Every time an air gripper closes, its piston pulls a steel wedge through this part, with 3.1 kN in tension; on opening the piston pushes the wedge directly. Measured from the piston's underside, a copper sealing ring, 6.2 × 10 × 1 mm, lies below it, a 6.4 mm passage leads 7 mm up through the piston, and an M6 thread, 14 mm deep, follows in the wedge's stem. At the end of the stroke, ring and head must fit a well 14 mm wide and 8 mm deep, no air at 6 bar may pass along the thread, and a key can reach it only from below. The yearly need is 200.

A standard ISO 4762 M6 × 20 cap screw does this, and at 200 a year buying it beats making it. It is a cold-headed steel screw.

The pull of 3.1 kN on an M6 stress area of 20.1 mm² gives 154 MPa. A normal tightening load of about 9 kN is well above the pull, so the joint and its copper ring stay pressed together in every cycle.

Of the 20 mm, 1 goes through the ring and 7 through the piston. That leaves 12 mm in the stem, twice the thread's diameter and 2 mm short of its end.

The head is 10 mm wide, like the ring, and 6 mm high. With the ring it takes 7 of the well's 8 mm. Its 5 mm hexagon socket is worked from below, so the head needs no room at its side for a spanner.

The part in build123d (millimetres):

```python
"""Piston screw, drawn head up, so upside down to its place in the gripper.
z = 0 is the head's seat on the copper ring, 1 mm below the piston's underside."""

from build123d import *

def above(z):
    return Plane.XY.offset(z)


def half_section(points):
    """The sketch of a turned piece, from (diameter, z) corners."""
    with BuildSketch(Plane.XZ) as section:
        with BuildLine():
            Polyline(*[(d / 2, z) for d, z in points], close=True)
        make_face()
    return section.sketch


CAP_HEADS = {4: (7, 3), 5: (8.5, 4), 6: (10, 5), 8: (13, 6)}  # ISO 4762: head, key


def make_round(points, key=0, key_depth=0):
    """A turned part, with a hexagon socket in its top."""
    with BuildPart() as part:
        revolve(half_section(points), Axis.Z)
        if key:
            with BuildSketch(above(max(z for _, z in points))):
                RegularPolygon(key / 2, 6, major_radius=False)
            extrude(amount=-key_depth, mode=Mode.SUBTRACT)
    return part.part


def shank(d, length):
    return [(0, -length), (d - 1, -length), (d, 0.5 - length)]


d = 6
length = 20

head, key = CAP_HEADS[d]

result = make_round([*shank(d, length), (d, 0), (head, 0), (head, 0.9 * d), (0.9 * head, d), (0, d)], key, 0.55 * d)
```
